This is the workpiece of a miniature smith: a horseshoe that lies on his anvil, is lifted by his tongs and takes a blow from a 3 g hammer arm in every turn. The datum is the middle of its curve, on the anvil's face, with y toward the back. The anvil's face is 13 mm wide and runs from y -8 to 13. The hammer covers x -5.1 to 3.9 and y -11.5 to 0.5. The tongs' jaw lies 3 mm above the anvil and starts at y 2.9. In its underside is a pocket of 3.2 x 2.2 mm, 2.6 mm deep, centred at x -5.5, y 5, and a stop faces the part at y 6.1. It must stay on the jaw for good and weigh under 0.5 g, since the arm's lift is weak. The series is 100 a year, for use indoors.

The jaw's height fixes the thickness at 3 mm. The curve has an outer radius of 7 mm and a width of 3 mm, so the shoe is 14 mm wide and just covers the anvil's face. Its toe lies under the hammer. Two straight legs of 6 mm run back, and the left one ends 0.1 mm from the jaw's stop.

Glue on a flat patch of 3 mm would be a poor hold against repeated blows. A tenon of 3 x 2 mm, 2.4 mm high, therefore stands on that leg and is glued into the pocket, where it also sets the shoe's position. Its top edges are bevelled to find the way in.

About 0.28 cm³ of PLA at 1.24 g/cm³ weighs 0.34 g, even printed solid. It lies flat on the bed with tenon and nail holes upward, so it needs no support. The six nail holes are only 0.6 mm deep.

The model, in CadQuery:

```python
"""Horseshoe."""

import cadquery as cq

LEAD_IN = 0.4
SHOE_R = 7
SHOE_W = 3
SHOE_LEG = 6
SHOE_T = 3
TENON_L, TENON_H = 2, 2.4  # across the shoe's heel, glued into the jaw
NAILS, NAIL_D, NAIL_DEPTH, NAIL_PITCH = 6, 0.9, 0.6, 28
TENON_X, TENON_Y = SHOE_W / 2 - SHOE_R, SHOE_LEG - TENON_L / 2
INNER_R = SHOE_R - SHOE_W

shoe = (
    cq.Workplane("XY")
    .moveTo(-SHOE_R, SHOE_LEG)
    .lineTo(-SHOE_R, 0)
    .threePointArc((0, -SHOE_R), (SHOE_R, 0))
    .lineTo(SHOE_R, SHOE_LEG)
    .lineTo(INNER_R, SHOE_LEG)
    .lineTo(INNER_R, 0)
    .threePointArc((0, -INNER_R), (-INNER_R, 0))
    .lineTo(-INNER_R, SHOE_LEG)
    .close()
    .extrude(SHOE_T)
)
nails = (
    cq.Workplane("XY", origin=(0, 0, SHOE_T))
    .polarArray(SHOE_R - SHOE_W / 2, 270 - NAIL_PITCH * (NAILS - 1) / 2, NAIL_PITCH, NAILS, fill=False)
    .circle(NAIL_D / 2)
    .extrude(-NAIL_DEPTH)
)
shoe = shoe.cut(nails)

# Tenon
tenon = cq.Workplane("XY", origin=(TENON_X, TENON_Y, SHOE_T)).box(
    SHOE_W, TENON_L, TENON_H, centered=(True, True, False)
)
shoe = shoe.union(tenon).faces(">Z").edges().chamfer(LEAD_IN)

result = shoe
```
